Users of a cleanroom air shower aim each of its jets by hand, at least 15 degrees each way, by turning a hollow swivel piece that passes 0.0177 m³/s of filtered air and lets it out at 25 m/s. Measured from the centre of the swivel, it bears on a round edge of 55 mm diameter 21.65 mm in front, and is pressed there by a sponge ring of 6 mm cord and 68 mm mean diameter lying 15 mm behind; the nozzle's front face is 36.6 mm ahead, and nothing may stand out of it when the jet points straight. It is touched by gloved hands and wiped with 70% isopropanol, 1920 are needed a year, and there is no budget for moulds or press tools.

The jet sets the bore: 0.0177 m³/s / 25 m/s = 708 mm², which is 30 mm across. The seat's edge sets the ball: √(27.5² + 21.65²) = 35 mm radius.

I spin it from 1 mm stainless 304 and polish it, since paint would wear off where it slides and is handled. Spinning needs only a former. That has to be split, because the ball closes in at both ends.

The spout ends 36 mm from the centre, just inside the front face. It meets the ball in a 2 mm blend that ends 29 degrees off the axis. The seat's edge lies at 52 degrees, so the ball tilts 22.5 degrees before the blend reaches it.

Behind, the ball is cut open 38 degrees off the axis, about 42 mm wide inside. That is twice the jet's area, so the air enters at half the jet's speed. At full tilt the cut edge comes to 60.5 degrees and the sponge's contact begins near 63, so the ring always lies on whole metal.

CAD program (build123d, mm):

```python
"""Nozzle ball. Hollow ball with its spout, open behind, about its centre"""

import math
from build123d import *

JET_D, BALL_R, SPUN, SPOUT, BALL_MOUTH = 30, 35, 1, 36, 38
LOW = (Align.CENTER, Align.CENTER, Align.MIN)

with BuildPart() as ball:
    for radius, spout, blend, mode in ((BALL_R, JET_D / 2 + SPUN, 2, Mode.ADD), (BALL_R - SPUN, JET_D / 2, 2 + SPUN, Mode.SUBTRACT)):
        with BuildSketch(Plane.XZ) as half:
            Circle(radius)
            Rectangle(2 * spout, SPOUT, align=(Align.CENTER, Align.MIN))
            with Locations((0, -BALL_R)):
                Rectangle(2 * BALL_R, 3 * BALL_R, align=Align.MIN, mode=Mode.INTERSECT)
            fillet(half.vertices().sort_by_distance((spout, math.sqrt(radius**2 - spout**2), 0))[0], blend)
        revolve(axis=Axis.Z, mode=mode)
    with Locations((0, 0, -BALL_R)):  # trimmed square to the sheet
        Cone(BALL_R * math.tan(math.radians(BALL_MOUTH)), 0, BALL_R, align=LOW, mode=Mode.SUBTRACT)

result = ball.part
```
